Two plastic lens barrels pass through a metal wall inside a fibre module. One piece must hold them down and close the wall against 10 GHz leakage. Origin midway between the barrels, on their axes; y across, z up, mm.

- Barrel necks: 3.4 diameter at y=±3.125, 1.2 long between larger diameters.
- Wall: 1.1 thick, top at z=2.35, with a slot 3.44 wide above each neck, open at the top.
- Module's side walls: 12.1 apart.
- Lid: flat face at z=3.05, closed last. It hooks in 33 mm behind the wall and swings down through 5°, so it meets this piece almost straight from above.
- Press each neck down with a few newtons, without marking it.
- Conduct between wall and lid.
- 300,000 a year.

Sealing, pressing and conducting at once suggests a gasket, so this is silicone filled with nickel and graphite, 65 Shore A. It is 1.0 mm thick, which fits between the barrels' shoulders.

A bar lies along the wall's top. It is 0.9 mm high when free, and the lid squeezes it to 0.7 mm, about 22%. At 12.3 mm long it also presses 0.1 mm against each side wall. Two teeth, 3.6 mm wide, hang from the bar and fill the 3.44 mm slots. Each ends in a hollow that matches the neck but sits 0.1 mm lower, so the closed lid presses the barrel into its seat.

The bar is too narrow to die-cut cleanly, so the piece is transfer-moulded flat, in its free shape. The top corners are rounded 0.4 mm.

CAD program (CadQuery, mm):

```python
"""Optics retainer."""

from math import radians, tan
import cadquery as cq

HEIGHT = 8.5
BACK = 2.0                              # the module's top face, here underneath
BELLY = BACK + HEIGHT
RAIL_IN = 6.08
DRAFT = 1
SEAM = BELLY - 1.65
PORT_Y = 6.25 / 2
OPTIC_Z = BELLY - 4.7
GROOVE_D = 3.4
SADDLE_TOP = SEAM - 0.7
RETAINER_T, RETAINER_SQUEEZE = 1.0, (0.2, 0.1)              # squeezed so much by the cover, and by necks and walls
SIDES = (1, -1)


def wall_y(z):
    """Half the trough's width at that height."""
    return RAIL_IN - (BELLY - z) * tan(radians(DRAFT))


# free shape: a gasket between saddle wall and cover, with two teeth that fill the slots and press the barrels down
top, side = RETAINER_SQUEEZE
bar_h = SEAM + top - SADDLE_TOP

teeth = (
    cq.Workplane("YZ")
    .pushPoints([(s * PORT_Y, GROOVE_D / 2) for s in SIDES])
    .rect(GROOVE_D + 2 * side, GROOVE_D / 2)
    .extrude(RETAINER_T / 2, both=True)
)
barrels = (
    cq.Workplane("YZ")
    .pushPoints([(s * PORT_Y, -side) for s in SIDES])
    .circle(GROOVE_D / 2)
    .extrude(RETAINER_T, both=True)
)
retainer = (
    cq.Workplane("YZ")
    .center(0, SADDLE_TOP - OPTIC_Z + bar_h / 2)
    .rect(2 * (wall_y(SEAM) + side), bar_h)
    .extrude(RETAINER_T / 2, both=True)
    .edges("|X and >Z")
    .fillet(0.4)
    .union(teeth)
    .cut(barrels)
)

result = retainer
```
